One of four uprights that carry the overhead gantry of a panel stacker. Heights are from the floor.

- A 20 mm foot plate lies below it, and a head plate 140 mm wide sits on it at 2,836 mm.
- Two adjacent faces take welded pads: a tie pad 140 mm wide, centred at 2,750 mm, and brace pads 116 mm wide near 2,220 mm.
- The outer face meets a joint plate held by four M10 bolts, 70 mm apart in height and 80 mm across, centred at 2,770 mm.
- All four are made alike; in two of them a cable loom enters the outer face at 200 mm through a grommet for a 50 mm hole, and runs up inside to the top.
- Load: 9 kN down, midway between two beams of which only the outer one stands over the post, so 210 mm off the post's axis toward the tie pad's side; and 2.05 kN sideways, square to the outer face, at 2,930 mm when the gantry drives at its peak.
- Dry, dusty hall; 80 a year.

The loom has to climb inside and the widest pad is 140 mm, so a 140 × 140 × 6 square tube in S235 does both jobs.

Taken as a plain cantilever, the sideways load gives 2.05 × 2.93 = 6.0 kN m at the foot. On a section modulus of about 131 cm³ that is 46 MPa; at the cable hole the modulus falls to about 100 cm³ and the stress is 56 MPa. The 9 kN down adds about 3 MPa of compression and, 210 mm off the axis, bends the post the other way by 9 × 0.21 = 1.9 kN m, which is another 14 MPa. The worst corner, level with the cable hole, so sees 56 + 14 + 3 = 73 MPa, under a third of the 235 MPa at which S235 yields.

The tube is sawn square to 2,816 mm, which fills the height between foot plate and head plate. All holes are in one face, so one drilling jig and one clamping do them: the 50 mm cable hole 180 mm from the lower end, and four M10 threads around 2,750 mm from it. The threads are cut straight into the 6 mm wall, since nobody can hold a nut inside a closed post. The post is painted after its plates and pads are welded on.

The model, in CadQuery:

```python
"""Post, lying along x: x = 0 is its lower end, 20 above the floor, and its outer face looks toward +z."""

import cadquery as cq

FRAME_H = 3000
PORTAL_D = 560
POST = (140, 140, 6)
POST_FOOT = (350, 350, 20)
HEAD_PLATE = (POST[0], PORTAL_D, 12)
BEAM_Z, BEAM_UNDER = FRAME_H - POST[1] / 2, FRAME_H - POST[1]
POST_TOP = BEAM_UNDER - 2 * HEAD_PLATE[2]
CABLE_HOLE = 50
CABLE_IN_Z = 200
SPLICE_PITCH = 160
SPLICE_GRID = (70, 80)


def tube(section, length):
    """Rectangular tube along x."""
    w, h, wall = section
    outer = cq.Workplane("YZ").rect(w, h).extrude(length).edges("|X").fillet(2 * wall)
    inner = (
        cq.Workplane("YZ")
        .rect(w - 2 * wall, h - 2 * wall)
        .extrude(length)
        .edges("|X")
        .fillet(wall)
    )
    return outer.cut(inner)


post = (
    tube(POST, POST_TOP - POST_FOOT[2])
    .copyWorkplane(cq.Workplane("XY", origin=(CABLE_IN_Z - POST_FOOT[2], 0, POST[1] / 2)))
    .pushPoints([(0, 0)])
    .hole(CABLE_HOLE, POST[2])
    .copyWorkplane(cq.Workplane("XY", origin=(BEAM_Z - SPLICE_PITCH - POST_FOOT[2], 0, POST[1] / 2)))
    .rarray(*SPLICE_GRID, 2, 2)
    .hole(10, POST[2])  # M10 for the splice plate
)

result = post
```
